- Front half of the smooth white shell over a robot's right shoulder. It hides the joint; no screw may show from the front.
- Datum: the arm's lift axis, which runs fore and aft, at mid depth. "Out" is away from the body.
- Rear half: meets it at mid depth. One 2.9 mm tapping screw comes from behind, 10 mm inward and 31.5 mm up.
- A metal cheek inside holds the shell steady: 25 mm high, outer face 25 mm ahead of the datum, reaching from 30 mm inward to 11 mm out.
- A fixed ring of 37.5 mm radius begins 22 mm inward.
- The upper arm is round, 25 mm in radius at the axis and about 26.5 at 42 mm below. It lifts outward from 10° to 80° from hanging.
- Knocks and hands; dry rooms. 500 a year.

A curved white skin that must match its rear half every time calls for a mould. It is painted ABS with a 2.2 mm wall, drawn forward from the parting with 1° of draft.

The arm decides the opening. I cut away all that it sweeps from 10° to 80°, with 27.5 mm half width, which leaves 1 to 2.5 mm beside the arm. That gap could nip a finger, so the drive's torque has to be limited. The shell ends 0.3 mm short of the ring.

With no screw allowed in front, the rear half pulls this one on. A 6.5 mm boss with a 2.5 mm hole takes the tapping screw near the top. One screw alone would let the shell turn, so two ribs reach 3 mm over the cheek and hold its edges between them with 0.15 mm of play on each side. A second boss rests on the cheek's face and keeps the skin from being pushed in. The ribs reach only 10 mm to either side of the tapping screw, so with them alone this half could turn about it by up to 0.9°, which is 0.6 mm at the outer end of the seam and 1 mm at the lower edge. So the second boss has a nose, 5 mm wide and 3 mm long with the same core, that sits in the cheek. 32 mm from the tapping screw, its 0.1 mm of play leaves 0.2° between the halves. I ask the cheek's designer to open the 2.5 mm hole behind the boss to 5.2 mm, for without that the shell can't seat. The same hole in the rear cheek stays as it is, for it holds the rear half's screw. That screw lies in line with the nose, so both halves could still turn together about that line. The ribs stop this: they are 20 mm long and reach 16 mm outward from the line, which leaves 0.5° and no step at the seam. Ribs of 10 mm would reach 6 mm and leave 1.4°. Both bosses are cored down to the wall, against sink marks.

The model, in CadQuery:

```python
"""Right front cap."""

import math
import cadquery as cq

ARM_WALL = 2.2
SEAM = 0.3  # between two fixed shells
DRAFT, PEG_DRAFT = 1, 0.6  # degrees; shells lean in from their parting
CAP_ROWS = [(-26, -42, 38, -40, 40, 2.4, 0), (2, -40.5, 37.5, -40, 40, 2.4, 0), (16, -36, 35.5, -39.5, 39.5, 2.5, 0), (28, -26, 32, -38, 38, 2.6, 0), (38, -12, 28, -35, 35, 2.7, 0), (44, 1, 23, -29, 29, 2.7, 0), (47, 9, 18, -15, 15, 2.5, 0)]
ROOT_Z = (22, 46)
CAP_SLOT = 27.5  # half width of the way for the upper arm
LARGE = dict(face=20)
YOKE_W = 25
YOKE_T = 5
CAP_HOLE_Z = 16
LIFT_RANGE = (10, 80)
CAP_JOIN = (-10, 31.5)


def section(z, x0, x1, y0, y1, n, mid, lean):
    """The outline at height z, widest at y = mid. Both halves lean in from there, for draft."""
    x, half, steps, edges = (x0 + x1) / 2, (x1 - x0) / 2, 12, []
    for way, deep in ((1, y0 - mid), (-1, y1 - mid)):
        taper, points = min(lean * abs(deep), 0.3 * half), []
        for k in range(steps + 1):
            c, s = math.cos(math.pi * k / steps), abs(math.sin(math.pi * k / steps))
            r = (abs(c) ** n + s**n) ** (-1 / n)
            points.append(cq.Vector(x + way * r * c * (half - taper * r * s), mid + deep * r * s, z))
        ways = [cq.Vector(-way * taper, turn * deep, 0) * (math.pi / steps) for turn in (1, -1)]
        edges.append(cq.Edge.makeSpline(points, tangents=ways, parameters=list(range(steps + 1)), scale=False))
    return cq.Wire.assembleEdges(edges)


def spans(rows):
    return [math.hypot(b[0] - a[0], max(abs(v - u) for u, v in zip(a[1:5], b[1:5]))) for a, b in zip(rows, rows[1:])]


def between(keys, rows, key):
    k = min(max(sum(v <= key for v in keys), 1), len(keys) - 1)
    t = (key - keys[k - 1]) / (keys[k] - keys[k - 1])
    return [u + (v - u) * t for u, v in zip(rows[k - 1], rows[k])]


def faired(rows, fine=16):
    """Close rows on smooth curves that pass through the given ones and never overshoot them."""
    steps = spans(rows)
    rates = [[(v - u) / h for u, v in zip(a, b)] for a, b, h in zip(rows, rows[1:], steps)]
    slopes = [rates[0], *([2 * p * q / (p + q) if p * q > 0 else 0 for p, q in zip(a, b)] for a, b in zip(rates, rates[1:])), rates[-1]]
    curve = lambda t, h, a, b, p, q: (1 + 2 * t) * (1 - t) ** 2 * a + t * (1 - t) ** 2 * h * p + t * t * (3 - 2 * t) * b + t * t * (t - 1) * h * q
    return [[curve(i / fine, h, *ends) for ends in zip(rows[k], rows[k + 1], slopes[k], slopes[k + 1])] for k, h in enumerate(steps) for i in range(fine)] + [list(rows[-1])]


def sunk(rows, inset):
    """The rows of the surface that lies inset under this one."""
    heights, low, high = [r[0] for r in rows], rows[0][0], rows[-1][0]
    ball = [(inset * math.sin(a), inset * math.cos(a)) for a in (math.radians(k) for k in range(-88, 89, 4))]
    out = []
    for row in rows:
        z = low + inset + (row[0] - low) * (1 - 2 * inset / (high - low))
        near = [(between(heights, rows, min(max(z + up, low), high)), wide) for up, wide in ball]
        sides = [max(r[i] + wide for r, wide in near) if i % 2 else min(r[i] - wide for r, wide in near) for i in range(1, 5)]
        out.append([z, *sides, *between(heights, rows, min(max(z, low), high))[5:]])
    return out


def flowing(rows, inset=0.0, draft=0.0, count=22):
    """A smooth solid along z through rows (z, x0, x1, y0, y1, fullness, widest y), or the one that lies inset under its skin."""
    close = sunk(faired(rows), inset) if inset else faired(rows)
    run = [0]
    for span in spans(close):
        run.append(run[-1] + span)
    even = [between(run, close, run[-1] * k / (count - 1)) for k in range(count)]
    near = [(even[max(k - 1, 0)], even[min(k + 1, count - 1)]) for k in range(count)]
    steep = [min(math.hypot(1, (b[2] - a[2]) / (b[0] - a[0])), 4) for a, b in near]
    return cq.Solid.makeLoft([section(*row, math.tan(math.radians(draft)) * s) for row, s in zip(even, steep)])


def cap_body(inset=0.0):
    body = flowing(CAP_ROWS, inset, DRAFT, 18)
    return cq.Workplane(obj=body).rotate((0, 0, 0), (0, 1, 0), 90)


FAR = 300  # beyond any shell


def peg(seat, d, long=100, lean=PEG_DRAFT):
    """A drafted round that starts at the seat and widens along -y."""
    return cq.Solid.makeCone(d / 2, d / 2 + long * math.tan(math.radians(lean)), long, cq.Vector(*seat), cq.Vector(0, -1, 0))


def boss(seat, d, hole):
    """A boss behind the seat, cored down to the wall. Its hole has draft."""
    return peg(seat, d).cut(peg(seat, hole, 70, -PEG_DRAFT))


CHEEK_Y = LARGE["face"] + YOKE_T
CAP_JOIN_SEAT = (CAP_JOIN[0], SEAM / 2, CAP_JOIN[1])


def cap_slot():
    """The room that the upper arm sweeps as it lifts."""
    r, (first, last) = CAP_SLOT, LIFT_RANGE
    slot = (
        cq.Workplane("YZ")
        .moveTo(0, -45)
        .rect(2 * r, 60)
        .revolve(last - first, (0, 0, 0), (-1, 0, 0))
        .rotate((0, 0, 0), (0, 1, 0), -first)
    )
    for angle in LIFT_RANGE:
        slot = slot.union(
            cq.Workplane("XY", origin=(0, 0, -45))
            .cylinder(59, r - 0.05)
            .rotate((0, 0, 0), (0, 1, 0), -angle)
        )
    return slot.union(cq.Workplane("XY", origin=(-r, 0, -r)).box(r, r - 3.5, r))


def cap_ribs():
    """Two ribs that hold a cheek of the yoke between them."""
    long = 25
    grow = 2 * long * math.tan(math.radians(PEG_DRAFT))
    return (
        cq.Workplane("XZ", origin=(-CAP_HOLE_Z + 6, -(CHEEK_Y - 3), (YOKE_W + 1.6) / 2))
        .rect(20, 1.3)
        .workplane(offset=long)
        .rect(20 + grow, 1.3 + grow)
        .loft()
        .mirror("XY", (0, 0, 0), union=True)
    )


def cap_half(inside):
    side = cq.Workplane("XZ", origin=(0, SEAM / 2, 0)).rect(2 * FAR, 2 * FAR).extrude(FAR)
    root = SEAM - ROOT_Z[0]
    front = (
        cq.Workplane("XY", origin=(root, 0, 0))
        .box(FAR, 2 * FAR, 2 * FAR, centered=(False, True, True))
        .rotate((root, 0, 0), (root, 0, 1), PEG_DRAFT)
    )
    room = cap_body(ARM_WALL).cut(cap_ribs())
    for part in inside:
        room = room.cut(part)
    return cap_body().intersect(side).cut(room).intersect(front).cut(cap_slot())


def make_left_front_cap():
    rest = (-CAP_HOLE_Z, -CHEEK_Y, 0)  # on the cheek's face
    nose = (-CAP_HOLE_Z, -CHEEK_Y + 3, 0)
    return cap_half([boss(CAP_JOIN_SEAT, 6.5, 2.5), boss(rest, 6.5, 3.5), boss(nose, 5, 3.5)])  # the last is the nose in the cheek's 5.2 mm hole


result = make_left_front_cap().mirror("YZ")
```
